This piece joins a driven wheel to its shaft and runs in the wheel bearing. The datum is the face that the wheel's disc bears on; inboard is negative.

- Wheel: disc 3 mm thick with a 40 mm centre hole, held by four M8 × 12 bolts on a 60 mm circle.
- Bearing: inner ring 25 mm bore, 33.6 mm outside, from −15 to −35.6 mm. Fixed screw heads stand out to −10.8 mm around it.
- Shaft: a 14 mm hexagon that ends at +2 mm, then an M12 thread with a 24 mm washer and a nut. The shaft's shoulder bears on the inboard side of the inner ring. The nut must clamp shoulder, ring and hub together.

Torque peaks at 90 Nm. The tyre, 160 mm in radius, can push sideways with 500 N. Wet floors. 160 a year.

All the working surfaces share one axis, so the hub is turned from C45, then tapped, broached with the 14 mm hexagon and zinc plated.

The flange is 80 mm across and 9 mm thick, which takes all 9 mm of bolt left behind the disc. Its back is at −9 mm, clear of the fixed screw heads. A 39.9 mm spigot centres the wheel. It ends at +4 mm, 2 mm past the hexagon, so the nut presses on the hub and not on the shaft.

A 31.6 mm shoulder meets only the inner ring. The 25 mm journal is a light press fit and stops 0.5 mm short of the ring's far side, so the shaft's shoulder clamps the ring.

The hexagon's corners reach 16.2 mm, which leaves 4.4 mm of wall in the journal. Peak torque gives 90,000/2,530 = 36 MPa of shear. The side push gives at most 500 × 160/1,264 = 63 MPa of bending. C45 takes both easily.

The model, in OpenSCAD:

```openscad
// Hub.

$fn = 96;

SEAT = 0.01;
LEAD = 0.5;  // lead-in chamfer
HUB_BEARING = [25, 33.6, 52, 20.6];  // bore, inner ring, outside, width
RIM_T = 3;
WHEEL_PCD = 60;
WHEEL_PILOT_D = 40;
HUB_FLANGE_D = 80;
HUB_FLANGE_T = 9;
HUB_GAP = 6;
HUB_HEX = 14;
eps = 0.01;

bore = HUB_BEARING[0];
inner = HUB_BEARING[1];
width = HUB_BEARING[3];
shoulder = -HUB_FLANGE_T - HUB_GAP;
bottom = shoulder - width + 0.5;
top = RIM_T + 1;

function xy(p) = [p[0], p[1]];
function toward(a, b, distance) = a + distance * (b - a) / norm(b - a);

// The corners of a profile; a third number is the chamfer of that corner.
function chamfered(profile) =
    let (n = len(profile))
    [for (k = [0 : n - 1])
        let (
            corner = profile[k],
            here = xy(corner),
            before = xy(profile[(k + n - 1) % n]),
            after = xy(profile[(k + 1) % n])
        )
        each len(corner) > 2
            ? [toward(here, before, corner[2]), toward(here, after, corner[2])]
            : [here]];

module bolt_circle(pcd, count, start = 0) {
    for (k = [0 : count - 1])
        rotate([0, 0, start + 360 * k / count])
            translate([pcd / 2, 0, 0])
                children();
}

// z = 0 is the face that the wheel bears on.
module hub_profile() {
    r = (bore + SEAT) / 2;
    hole = HUB_HEX / 2 - 0.1;
    polygon(chamfered([
        [hole, bottom, 1.5],
        [r, bottom, LEAD],
        [r, shoulder],
        [inner / 2 - 1, shoulder],
        [inner / 2 - 1, -HUB_FLANGE_T],
        [HUB_FLANGE_D / 2, -HUB_FLANGE_T, LEAD],
        [HUB_FLANGE_D / 2, 0, LEAD],
        [WHEEL_PILOT_D / 2 - 0.05, 0],
        [WHEEL_PILOT_D / 2 - 0.05, top, LEAD],
        [hole, top]
    ]));
}

module hub() {
    difference() {
        rotate_extrude()
            hub_profile();

        // hexagon, HUB_HEX across flats
        translate([0, 0, bottom - eps])
            cylinder(r = HUB_HEX / 2 / cos(30), h = top - bottom + 2 * eps, $fn = 6);

        // wheel bolts
        bolt_circle(WHEEL_PCD, 4, start = 45)
            translate([0, 0, -HUB_FLANGE_T - eps])
                cylinder(d = 8, h = HUB_FLANGE_T + 2 * eps);
    }
}

hub();
```
